If a lift overruns its top position, the ball nut runs into a rubber buffer, and something must carry that push, at most 3 kN, back to the beam that holds the screw's bearings. The same piece should keep dust and cables off the 20 mm screw turning inside it. At each end it is held in a round socket of 28.1 mm, one in the beam and one in the buffer's collar, and the floors of the two sockets are 229 mm apart. We need 500 a year for indoor use.

A plain tube does both jobs, since it surrounds the screw and pushes exactly along its axis. I saw it square from drawn 6061 tube and deburr it; nothing else needs machining, unless the tube comes over 28 mm outside.

The outside is 28 mm, which leaves 0.1 mm in the sockets for adhesive. Drawn tube may come about 0.1 mm oversize and would then fill that gap, so the ends must measure 27.9 to 28.0 mm; on a thicker tube I skim the last 15 mm of each end to that size. The length is 229 mm, so the cut ends stand on the socket floors. The push therefore goes from metal to metal, and the glue only keeps the tube in place. That is why the ends must be square.

With a 2 mm wall the section is 163 mm², and 3 kN gives 18 MPa. At this length such a tube is far from buckling. The 24 mm bore leaves 2 mm all round the screw, and a mandrel through it can line up the tube with its neighbours while the adhesive sets.

The part in CadQuery (millimetres):

```python
"""Stop tube. Covers the screw, and leads the force of an overrun at the top straight back to the thrust bearings."""

import cadquery as cq

ANCHOR_Y = -197
ANCHOR_W = 44
TUBE_D = 28
TUBE_WALL = 2
TUBE_SEAT = 14
BUFFER_L = 20
BUFFER_Y = 66
COLLAR_T = 6
COLLAR_Y = BUFFER_Y - BUFFER_L - COLLAR_T
TUBE_Y = ANCHOR_Y + ANCHOR_W / 2 - TUBE_SEAT
TUBE_L, TUBE_BORE = COLLAR_Y - TUBE_Y, TUBE_D - 2 * TUBE_WALL

result = cq.Workplane("XY").circle(TUBE_D / 2).circle(TUBE_BORE / 2).extrude(TUBE_L)
```
